We need the foremost tie between the two side members of a spray drone's frame; 500 a year. Datum: mid-width, on the frame's underside.

The side members' inner faces are 336 mm apart and 76 mm high, with 5.5 mm clearance holes 14 and 62 mm up. A 1.5 mm deck comes against the underside, with 4.5 mm holes at 80 and 158 mm either side. An electronics tray lies on top, with 3.4 mm holes at 90 mm either side. A pump bracket hangs from the two inner deck holes, under 1 kg in all.

Both faces are inside the dry nose. A 4.5 mm pump lead passes at 80 mm either side, 38 mm up, in a grommet for a 25 mm hole. Three leads, up to 4 mm thick and with plugs on, pass within 20 mm of the middle, about 36 mm up.

Worst load: both front arms lift together, and each rolls its side member with 110 N m.

The roll is the load that counts. Across the member's height it becomes a push in one edge and a pull in the other, so I put the metal there: 10 mm 6061 plate, pocketed to leave 7 mm rims and a 1.5 mm floor. The rims lie 69 mm apart, so each carries 110 / 0.069 = 1.6 kN. Beside a 4 mm tapped hole, 42 mm² is left, which makes 38 MPa.

The ends stay solid for 25 mm, which leaves room for M5 holes 14 mm deep. The screw on the pulled edge takes at most 110 / 0.048 = 2.3 kN. M4 holes below and M3 holes above take the deck and the tray.

Since both sides are dry, the floor can be open. Two 25 mm ports take the grommets, and a 56 × 36 mm slot lets the plugs through. All pockets and ports are milled from one side in one set-up; the screw holes are tapped in a jig. Two 3 mm holes in one end have no use here.

CAD program (build123d, mm):

```python
"""Front member. It stands inside the nose, and lets the leads through."""

from build123d import *

FRAME_X = 200
FRAME_H = 76
SIDE_W = 32
BOLT_ROWS = (14, 62)
CROSS_T = 10
CROSS_RIM = 7
CROSS_FLOOR = 1.5
CROSS_POCKETS = ((-143, -102), (-98, -42), (-38, 38), (42, 98), (102, 143))
CROSS_PORT_X, CROSS_SLOT, CROSS_SLOT_Z = 80, (56, 36), 30
CROSS_TOP_X, CROSS_LOW_X, CROSS_TAP = 90, (-158, -80, 80, 158), 9
CABLE_BORE = 25
TANK_LUG_AT, TANK_LUG = (152, 101), (16, 20, 21)
CATCH_BOLT_Y = 5
CATCH_REACH = 72
CATCH_PLAY = 0.5
SIDES = (1, -1)


def facing(point, normal):
    """The place of a screw or a hole at point, with its head toward normal."""
    return Plane(point, z_dir=normal).location


INNER_X = FRAME_X - SIDE_W
MID_H = FRAME_H / 2
TANK_CATCH_Z = TANK_LUG_AT[1] + TANK_LUG[1] / 2 + 2 * CATCH_PLAY - CATCH_REACH
TANK_CATCH_X = [TANK_LUG_AT[0] + i * CATCH_BOLT_Y for i in SIDES]


def cross_member_outline():
    with BuildSketch() as outline:
        with Locations((0, MID_H)):
            Rectangle(2 * INNER_X, FRAME_H)
    return outline.sketch


def cross_member_pockets():
    with BuildSketch() as pockets:
        for x0, x1 in CROSS_POCKETS:
            with Locations(((x0 + x1) / 2, MID_H)):
                RectangleRounded(x1 - x0, FRAME_H - 2 * CROSS_RIM, 10)
    return pockets.sketch


def front_member_ports():
    with BuildSketch() as ports:
        with Locations(*[(i * CROSS_PORT_X, MID_H) for i in SIDES]):
            Circle(CABLE_BORE / 2)
        with Locations((0, CROSS_SLOT_Z)):
            RectangleRounded(*CROSS_SLOT, 10)
    return ports.sketch


def make_cross_member():
    """A pocketed bulkhead with no way through it, drawn lying on its flat face."""
    with BuildPart() as part:
        extrude(cross_member_outline(), amount=CROSS_T)
        extrude(Pos(Z=CROSS_FLOOR) * cross_member_pockets(), amount=CROSS_T, mode=Mode.SUBTRACT)
        with Locations(*[facing((i * INNER_X, z, CROSS_T / 2), (i, 0, 0)) for i in SIDES for z in BOLT_ROWS]):
            Hole(2.5, 14)
        with Locations(*[facing((x, 0, CROSS_T / 2), (0, -1, 0)) for x in CROSS_LOW_X]):
            Hole(2, CROSS_TAP)
        with Locations(*[facing((i * CROSS_TOP_X, FRAME_H, CROSS_T / 2), (0, 1, 0)) for i in SIDES]):
            Hole(1.5, CROSS_TAP)
        with Locations(*[(-x, TANK_CATCH_Z, CROSS_T) for x in TANK_CATCH_X]):
            Hole(1.5, CROSS_RIM)
    return part.part


with BuildPart() as part:
    add(make_cross_member())
    extrude(front_member_ports(), amount=CROSS_T, mode=Mode.SUBTRACT)

result = part.part
```
